Feeders plug into 20 sockets below the rear of their table. This part holds the sockets and their circuit board. Measure down from the table's underside, back from its rear edge and sideways from the row's middle.

Socket centres are 22 mm down at 21 mm pitch, the outermost at 199.5 mm. Each body is 17 x 14 mm, with a 6 mm wide rib reaching 12 mm above centre, and points rearward. Its flange, 20 mm wide and 3.3 mm thick, lies on the board, whose rear face is 19 mm back. At 227 mm right come a 26 x 14 mm service socket and, 13.5 mm below its centre, a lamp. A bonding lead ends at the left.

Hooks need the space above underside level. Close the opening in a cover flush with the table's edge: 46.5 mm deep, clear from 236.5 mm left to 246.5 mm right. Plugs press only on spring contacts. 150 a year, indoors.

The sockets need a thin wall with accurate windows, so I laser-cut 1.5 mm DC01 and fold it into a C. The top flange screws under the table with four M4 screws and stays below the hooks. The lower lip runs forward to the cover's face and closes the opening from below. A plain C would leave a hole 22.5 mm deep and 43 mm high at each end, through which fingers and dropped screws could reach the board. So the wall has a tab at each end, 40 mm high and folded forward 24 mm to the cover's face. The top flange and the lip stop 3 mm short of the ends to free the corners for folding, which leaves slots 2.1 mm wide there, too narrow for a finger or a screw's head. The right tab's fold starts 2.75 mm from the service window, so I fold the tabs over a narrow 8 mm die, whose opening ends short of the window.

The wall's inner face is 22.5 mm behind the table's edge. That leaves 0.2 mm of play over the 3.3 mm flanges, so the board traps the sockets and they need no screws. Each window is 0.5 mm larger than its socket body, and the flange still overlaps it by 1.25 mm at each side. Only 3.5 mm of sheet remains between windows; the folds above and below stiffen it.

Twelve 4.2 mm holes take pressed-in standoffs for the board. A 6 mm hole shows the lamp, and a 5.4 mm hole takes a pressed-in nut for the bonding lead. The finish is zinc plate, which conducts.

The part in CadQuery (millimetres):

```python
"""Socket bracket. The table's underside is z = 0 and its rear edge y = -33; -y points rearward."""

import cadquery as cq

CLEAR = {3: 3.4, 4: 4.5, 5: 5.5, 6: 6.6, 8: 9}
PITCH, SLOTS = 21, 20
GUIDE_X = [(i - SLOTS / 2) * PITCH for i in range(SLOTS + 1)]
SLOT_X = [x + PITCH / 2 for x in GUIDE_X[:-1]]
TABLE_T = 20
TABLE_Y = (-33, 290)
TABLE_Z = 825
UNDER = TABLE_Z - TABLE_T
BRACKET_T, BRACKET_X, BRACKET_Y, BRACKET_H = 1.5, (-236, 246), -57, 46
BRACKET_SCREWS = [(x, -20) for x in SLOT_X[1::6]]
SOCKET_Z = UNDER - 22
SOCKET_W = 17
SOCKET_H = 14
KEY_W = 6
KEY_H = 5
SERVICE_X, SERVICE_W, WINDOW_PLAY = 227, 26, 0.5
LAMP = (SERVICE_X, -13.5)
LAMP_HOLE = 6
BOARD_HOLES = [(x, z) for x in GUIDE_X[::4] for z in (-15, 12.5)]
BRACKET_EARTH = (-227, BRACKET_Y, UNDER - 15)

t, z = BRACKET_T, SOCKET_Z - UNDER
back = BRACKET_SCREWS[0][1] + 8
window_h = SOCKET_H + WINDOW_PLAY
key_h = window_h / 2 + KEY_H

# Sheet bent at an inside radius of t
p = (
    cq.Workplane("YZ", origin=(BRACKET_X[0] + 2 * t, 0, 0))
    .polyline([
        (back, 0),
        (BRACKET_Y, 0),
        (BRACKET_Y, -BRACKET_H),
        (TABLE_Y[0], -BRACKET_H),
        (TABLE_Y[0], t - BRACKET_H),
        (BRACKET_Y + t, t - BRACKET_H),
        (BRACKET_Y + t, -t),
        (back, -t),
    ])
    .close()
    .extrude(BRACKET_X[1] - BRACKET_X[0] - 4 * t)
)
p = p.edges("|X").filter(lambda e: abs(e.Center().y - (BRACKET_Y + t)) < 0.01).fillet(t)
p = p.edges("|X").filter(lambda e: abs(e.Center().y - BRACKET_Y) < 0.01).fillet(2 * t)

# The wall's end tabs close the C; the flange and the lip stop short of them, so that the corners fold freely
tabs = (
    cq.Workplane("XY", origin=(0, 0, 2 * t - BRACKET_H))
    .polyline([
        (BRACKET_X[0], TABLE_Y[0]),
        (BRACKET_X[0], BRACKET_Y),
        (BRACKET_X[1], BRACKET_Y),
        (BRACKET_X[1], TABLE_Y[0]),
        (BRACKET_X[1] - t, TABLE_Y[0]),
        (BRACKET_X[1] - t, BRACKET_Y + t),
        (BRACKET_X[0] + t, BRACKET_Y + t),
        (BRACKET_X[0] + t, TABLE_Y[0]),
    ])
    .close()
    .extrude(BRACKET_H - 4 * t)
)
tabs = tabs.edges("|Z").filter(lambda e: abs(e.Center().y - (BRACKET_Y + t)) < 0.01).fillet(t)
tabs = tabs.edges("|Z").filter(lambda e: abs(e.Center().y - BRACKET_Y) < 0.01).fillet(2 * t)
p = p.union(tabs)

# Windows and holes in the rear wall
p = (
    p.copyWorkplane(cq.Workplane("XZ", origin=(0, BRACKET_Y, 0)))
    .pushPoints([(x, z) for x in SLOT_X])
    .rect(SOCKET_W + WINDOW_PLAY, window_h)
    .cutBlind(-t)
    .pushPoints([(x, z + key_h / 2) for x in SLOT_X])
    .rect(KEY_W + WINDOW_PLAY, key_h)
    .cutBlind(-t)
    .pushPoints([(SERVICE_X, z)])
    .rect(SERVICE_W + WINDOW_PLAY, window_h)
    .cutBlind(-t)
    .pushPoints([(x, z + up) for x, up in BOARD_HOLES])
    .hole(4.2, t)
    .pushPoints([(LAMP[0], z + LAMP[1])])
    .hole(LAMP_HOLE, t)
    .pushPoints([(BRACKET_EARTH[0], BRACKET_EARTH[2] - UNDER)])
    .hole(5.4, t)
)

# Screw holes in the top flange
p = p.copyWorkplane(cq.Workplane("XY")).pushPoints(BRACKET_SCREWS).hole(CLEAR[4], t)

result = p
```
